- Carries one hobby servo in a walking robot's leg; 600 a year, indoors.
- Datum: output axis z, underside of ears z = 0, x towards the servo's nearer end.
- Servo: case 40.4 x 20 mm, from x = 10.1 to -30.3, 26.7 mm below the ears. Ears 54.5 mm long, 2.5 thick, 4.4 mm holes on 49.5 x 10, ribs 1.4 wide on top. It enters from -y.
- Pivot: M3 screw on the axis; its spacer ends at z = -35.5.
- Surrounding fork: inner faces z = 17.4 and -40.6; stay within 30 mm of the axis at the near end.
- Next carrier butts at x = -42.5: nuts at (y, z) = (8, -23.5), (-8, -7.5); screws arrive at (8, -7.5), (-8, -23.5); on y 0 it brings a 3 mm alignment pin at z -26.5 and a 3.2 mm pin hole at z -4.5.
- In one place a bracket bolts on at y = 19: nuts at x -20 and 12, z -6.5 and -24.5; 3 mm pins at z -15.5.
- Two leads pass at x = -18 and need tying.
- Torque: 1.67 N m.

A tray bent from one 2 mm aluminium blank reaches all these faces: a web at y = 19, a flange over the ears, a flange for the pivot and two end tabs. The side at -y stays open for the servo.

The ear flange is slotted with 0.25 mm of play round the case and notched 2 mm wide for the ribs. Its four nuts stand on 50 x 10.5 mm, within the play of the 4.4 mm ear holes, and their screws clamp the servo. Each takes about 1.67 / (4 x 0.0255) = 16 N.

The pivot flange is cut back to a tongue that ends 8 mm past the joint axis, with its near corner rounded. A lug beside it has a 3.4 mm hole for the lead tie.

The far tab mixes nuts and clearance holes, so each carrier's screws meet the other's nuts. Two of the four 5 mm holes in the near tab let a key reach this carrier's two screws before the servo goes in. One reamed seat holds a dowel, and the mating holes are 3.2 mm. The near corner stays within 30 mm of the axis.

The model, in build123d:

```python
"""Left cradle."""

from build123d import *

T = 2  # aluminium sheet
BEND_R = 2  # inside
BEND = BEND_R + T  # outside
CORNER_R = 1.5
M3_CLEAR = 3.4
CLINCH_HOLE = 4.2  # seat of an M3 self-clinching nut
KEY_HOLE = 5  # lets a hexagon key through
TIE_HOLE = 3.4
CHAMFER = 0.3
DOWEL_D = 3
DOWEL_PRESS, DOWEL_SLIP = 2.98, 3.2  # in a jig after bending: the seat is reamed; the mating hole is only drilled, and its play takes up the scatter between two dowels
SIDES = (-1, 1)
THIGH = 85  # hip axis to knee axis
ANKLE_IN = 4  # the ankle axis lies this far inside the leg's centre
SERVO_L, SERVO_W = 40.4, 20
SERVO_END = 10.1  # output axis to the nearer end
SERVO_MID = SERVO_END - SERVO_L / 2
EARS_L = 54.5
EAR_T = 2.5
DISC_Z = 17.4
LEG_W = 62  # over both arms
WEB_PITCH = (32, 18)  # screws through a web: along the axis, across it
WEB_HOLES = [(i * WEB_PITCH[0] / 2, k * WEB_PITCH[1] / 2) for i in SIDES for k in SIDES]
WEB_DOWELS = [(i * WEB_PITCH[0] / 2, 0) for i in SIDES]
BEARING_W = 4
FLANGE_T = 0.9
FLOAT = 0.5  # under the flange: takes up the scatter of the bends, so that the screw doesn't draw the arm in
BEARING_Z = DISC_Z + T - LEG_W - FLANGE_T - FLOAT
SPACER_L = 4.5
CRADLE_TOP = EAR_T + T
CRADLE_BOTTOM = BEARING_Z + BEARING_W + SPACER_L
CRADLE_MID = (CRADLE_TOP + CRADLE_BOTTOM) / 2
CRADLE_NEAR, CRADLE_FAR = 23, THIGH / 2  # axis to the two end tabs
CRADLE_DEEP, CRADLE_OPEN = 19, 13  # axis to the face of the web, axis to the open side
CRADLE_RIM = 5  # straight flange beside a bend
SERVO_PLAY = 0.25  # round the case
GUSSET_NOTCH = 2
EAR_NUT_PITCH = (50, 10.5)
EAR_NUTS = [(SERVO_MID + i * EAR_NUT_PITCH[0] / 2, k * EAR_NUT_PITCH[1] / 2) for i in SIDES for k in SIDES]
TAB_PITCH, TAB_DOWEL = 16, 11
TAB_NUTS, TAB_SCREWS = ([(k * way * TAB_PITCH / 2, CRADLE_MID + k * TAB_PITCH / 2) for k in SIDES] for way in (1, -1))  # end to end, each cradle's screws meet the other's nuts
TONGUE_R = 8  # the flange that carries the pivot
TIE_X, TIE_Y, LUG_W, LUG_Y = -18, 12, 10, 18  # its lug for the leads
LOW = (Align.CENTER, Align.CENTER, Align.MIN)


def bent(*corners):
    """The section of a bent strip, from the corners of its middle line."""
    with BuildSketch() as section:
        for side in (Side.LEFT, Side.RIGHT):
            with BuildLine():
                FilletPolyline(*corners, radius=BEND_R + T / 2)
                offset(amount=T / 2, side=side)
            make_face()
    return section.sketch


def cradle_dowels(hand):
    """Each dowel hole's mouth, with z out of the sheet, and its size: first the one that carries this cradle's own dowel."""
    tab = [(Location((-CRADLE_FAR, 0, CRADLE_MID + k * hand * TAB_DOWEL), (0, -90, 0)), d) for k, d in ((1, DOWEL_PRESS), (-1, DOWEL_SLIP))]
    return tab + [(Location((x - ANKLE_IN, hand * CRADLE_DEEP, CRADLE_MID + z), (-90 * hand, 0, 0)), DOWEL_SLIP) for x, z in WEB_DOWELS]


hand = 1

web, root = CRADLE_DEEP - T / 2, CRADLE_DEEP - BEND
near, far, rim = CRADLE_NEAR - BEND, BEND - CRADLE_FAR, root - CRADLE_RIM
top, bottom = CRADLE_TOP - T / 2, CRADLE_BOTTOM + T / 2
with BuildPart() as tray:
    extrude(Plane.YZ.offset(far) * bent((rim, top), (web, top), (web, bottom), (rim, bottom)), amount=near - far, dir=(1, 0, 0))
    ends = bent((T / 2 - CRADLE_FAR, -CRADLE_OPEN), (T / 2 - CRADLE_FAR, web), (CRADLE_NEAR - T / 2, web), (CRADLE_NEAR - T / 2, -CRADLE_OPEN))
    extrude(Plane.XY.offset(CRADLE_BOTTOM + BEND) * ends, amount=CRADLE_TOP - CRADLE_BOTTOM - 2 * BEND, dir=(0, 0, 1))
    fillet(tray.edges().filter_by(Axis.X).group_by(Axis.Y)[0], CORNER_R)
    with BuildSketch(Plane.XY.offset(EAR_T)) as ear_flange:
        with Locations((-CRADLE_FAR, -CRADLE_OPEN)):
            Rectangle(CRADLE_FAR + CRADLE_NEAR, CRADLE_OPEN + root - T, align=Align.MIN)
        with Locations((SERVO_MID, SERVO_W / 2 + SERVO_PLAY)):
            Rectangle(SERVO_L + 2 * SERVO_PLAY, 2 * SERVO_W, align=(Align.CENTER, Align.MAX), mode=Mode.SUBTRACT)
        fillet(ear_flange.vertices().group_by(Axis.Y)[0], CORNER_R)  # leads the servo in
        with Locations((SERVO_MID, 0)):
            SlotOverall(EARS_L + GUSSET_NOTCH, GUSSET_NOTCH, mode=Mode.SUBTRACT)  # for the ribs on the ears
    extrude(amount=T)
    with Locations((SERVO_MID, 0, EAR_T)):
        Box(SERVO_L + 2 * SERVO_PLAY, SERVO_W + 2 * SERVO_PLAY, T, align=LOW, mode=Mode.SUBTRACT)
    with Locations(*[(x, y, CRADLE_TOP) for x, y in EAR_NUTS]):
        Hole(CLINCH_HOLE / 2, T)
    with BuildSketch(Plane.XY.offset(CRADLE_BOTTOM)) as tongue:
        with Locations((TIE_X, -TONGUE_R)):
            Rectangle(TONGUE_R - TIE_X, TONGUE_R + rim, align=Align.MIN)
        fillet(tongue.vertices().group_by(Axis.Y)[0].sort_by(Axis.X)[-1], TONGUE_R)
        with Locations((TIE_X, -LUG_Y)):
            Rectangle(LUG_W, LUG_Y + rim, align=(Align.CENTER, Align.MIN))
        fillet(tongue.vertices().group_by(Axis.Y)[0] + [tongue.vertices().sort_by_distance((TIE_X, -TONGUE_R, 0))[0]], CORNER_R)
        Circle(CLINCH_HOLE / 2, mode=Mode.SUBTRACT)
        with Locations((TIE_X, -TIE_Y)):
            Circle(TIE_HOLE / 2, mode=Mode.SUBTRACT)
    extrude(amount=T)
    with BuildSketch(Plane.XZ.offset(-CRADLE_DEEP)):
        with Locations(*[(x - ANKLE_IN, CRADLE_MID + z) for x, z in WEB_HOLES]):
            Circle(M3_CLEAR / 2)
    extrude(amount=T, mode=Mode.SUBTRACT)
    if hand < 0:
        mirror(about=Plane.XZ, mode=Mode.REPLACE)
    for x, holes, d in ((-CRADLE_FAR, TAB_NUTS, CLINCH_HOLE), (-CRADLE_FAR, TAB_SCREWS, M3_CLEAR), (CRADLE_NEAR - T, TAB_NUTS + TAB_SCREWS, KEY_HOLE)):
        with BuildSketch(Plane.YZ.offset(x)):
            with Locations(*holes):
                Circle(d / 2)
        extrude(amount=T, mode=Mode.SUBTRACT)
    for mouth, d in cradle_dowels(hand):
        with Locations(mouth):
            CounterSinkHole(d / 2, DOWEL_D / 2 + CHAMFER, T, 90)

result = tray.part
```
